On a walking trainer, the cuff that holds a patient's shank is set sideways and swivelled by hand along a 16 mm chromed rod, and this piece joins the two. With the rod's axis as datum, the cuff shell lies toward the limb and is held by two M5 screws 24 mm apart along the rod. A groove 3.5 mm deep in the rod, a quarter turn round from the limb side, is shaped to end the travel at 72 mm and the swivel at 20° each way. At the inward end of that travel the rod's tip is 13 mm past the block's middle. The limb's middle lies 108 mm from the axis. A clamp lever with an M6 screw fixes the setting from the side away from the limb. The cuff pushes or pulls with up to 750 N. A trainer has four, so 80 are made a year.

One bore does both movements. It is 16.1 mm, so the block slides and turns on the rod by hand, and 40 mm long, which keeps the pressure under 750 N to 1.2 MPa. At the inward end of the travel 7 mm of the bore overhang the rod's tip; the other 33 mm then bear 1.4 MPa on average and 2.3 MPa at the tip, still little for 6061. The length doesn't stop the block from cocking when the cuff is pushed at the limb's middle: there it jams once friction exceeds 40 / (2 x 108) = 0.19, or 33 / (2 x 108) = 0.15 at the inward end, which dry aluminium on chrome can. To shift the cuff, push on the block itself.

A 5 mm hole from the side takes a pressed dowel whose tip runs in the rod's groove. That single pin ends both travel and swivel, so no collars are needed.

The body is milled from 6061, 41 x 34 x 40 mm. It is deeper toward the limb, 24 mm from the axis against 17 behind, because the two M5 threads there are 9.5 mm deep and their drilled holes must end short of the bore. The lever's M6 thread comes in from the back, 10 mm off centre.

CAD program (FreeCAD, mm):

```python
"""Cuff block. Slides and swivels on the cuff rod as far as the rod's groove lets its pin go."""

import FreeCAD as App
import Part
from FreeCAD import Vector

PITCH = {3: 0.5, 4: 0.7, 5: 0.8, 6: 1, 8: 1.25, 10: 1.5, 12: 1.75, 16: 2}  # ISO 261
ROD_D = 16
CUFF_BLOCK = (17, 20)
CUFF_BLOCK_FRONT = 24
SWIVEL_PIN = 5
CUFFS = {"calf": dict(r=62, root=44, flank=72, seat=12, heel=(30, 18), shell=70, wrap=96, screws=((-12, 0), (12, 0))),
         "thigh": dict(r=70, root=65, flank=64, seat=14, heel=(42, 36), shell=88, wrap=120, screws=((-11, -15), (-11, 15), (11, -15), (11, 15)))}
ORIGIN = [(0, 0)]


def mouths(face, level, spots):
    """Places on a face such as "+X"; spots are the two other coordinates, in the order x, y, z."""
    k = "XYZ".index(face[1])
    out = Vector(*[int(face[0] + "1") * (i == k) for i in range(3)])
    return [(Vector(*p[:k], level, *p[k:]), out) for p in spots]


def drill(shape, face, level, spots, d, depth):
    for at, out in mouths(face, level, spots):
        shape = shape.cut(Part.makeCylinder(d / 2, depth, at, out * -1))
    return shape


def tap(shape, face, level, spots, d, depth):
    """Blind threads, drilled three pitches deeper."""
    shape = drill(shape, face, level, spots, round(d - PITCH[d], 1), depth + 3 * PITCH[d])
    return drill(shape, face, level, spots, d, depth)


h, l = CUFF_BLOCK
swivel = Part.makeBox(h + CUFF_BLOCK_FRONT, 2 * h, 2 * l, Vector(-h, -h, -l))
swivel = swivel.makeFillet(2, [e for e in swivel.Edges if abs(e.CenterOfMass.y) < 0.01])
swivel = swivel.cut(Part.makeCylinder((ROD_D + 0.1) / 2, 2 * l, Vector(0, 0, -l)))
swivel = drill(swivel, "+Y", h, ORIGIN, SWIVEL_PIN, h)
swivel = drill(swivel, "-X", -h, [(0, -l / 2)], 6, h)
swivel = tap(swivel, "+X", CUFF_BLOCK_FRONT, [(y, z) for z, y in CUFFS["calf"]["screws"]], 5, 9.5)

result = swivel
Part.show(result)
```
